An angle sensor reads a patterned disc that turns with a shaft just below a fixed circuit board. Design the piece that carries the disc on the shaft.

Take heights from the board's underside, on the shaft's axis:

- The disc is 24 mm across and 0.8 mm thick, with its top at -0.3 mm. Its hole is 9.6 mm across, with two flats 8.9 mm apart.
- The board is 0.8 mm thick and has a 10.2 mm hole round the shaft.
- The shaft is 7 mm across, knurled from -1.15 to +2.15 mm.
- A retaining clip, 12 mm across, turns with the shaft; its top is at -2.35 mm.
- A fixed ceiling lies at +3 mm.

The disc must run flat, must not slip, and nothing that turns may touch the board. There is hardly any load. The piece goes on from above, once, to a set height. Yearly need: 20,000.

Flatness and a firm grip pull in different directions: the disc wants a broad seat, while the shaft wants a long bore in little room. A flange with a neck gives both.

The flange is 18 mm across and 1 mm thick, and the disc is bonded flat on it. The neck is 9.5 mm across with flats at 8.8 mm, so it keys the disc with 0.1 mm of play. It rises 3 mm through the board's hole with 0.35 mm clear all round, and ends 1.1 mm under the ceiling.

That makes the bore 4 mm long, of which about 3 mm sits on the knurl. At 6.94 mm it is 0.06 mm tight; the knurl bites into the nylon, so no key or screw is needed. PA6 stretches the 0.9% without cracking.

The underside stays 0.25 mm above the clip, so the pressing tool alone sets the height. It is injection-moulded in one piece.

The model, in CadQuery:

```python
"""Rotor hub. Pressed onto the shaft's knurl; it touches nothing that stands still.

Z = 0 is the flange's underside, 2.1 mm below the board's underside; Z points up.
"""

import math

import cadquery as cq

KNURL_D = 7
HUB_R = 9
HUB_T = 1
HUB_GRIP = 0.06
NECK_D = 9.6
NECK_AF = 8.9
NECK_H = 3
NECK_PLAY = 0.1


def hub_neck(play=0):
    r = (NECK_D - play) / 2
    y = (NECK_AF - play) / 2
    x = math.sqrt(r**2 - y**2)
    return (
        cq.Workplane("XY", origin=(0, 0, HUB_T))
        .moveTo(-x, y)
        .lineTo(x, y)
        .threePointArc((r, 0), (x, -y))
        .lineTo(-x, -y)
        .threePointArc((-r, 0), (-x, y))
        .close()
        .extrude(NECK_H)
        .edges("|Z")
        .fillet(1)
    )


hub = (
    cq.Workplane("XY")
    .circle(HUB_R)
    .extrude(HUB_T)
    .union(hub_neck(NECK_PLAY))
    .faces(">Z")
    .workplane(origin=(0, 0, 0))
    .hole(KNURL_D - HUB_GRIP)
)

result = hub
```
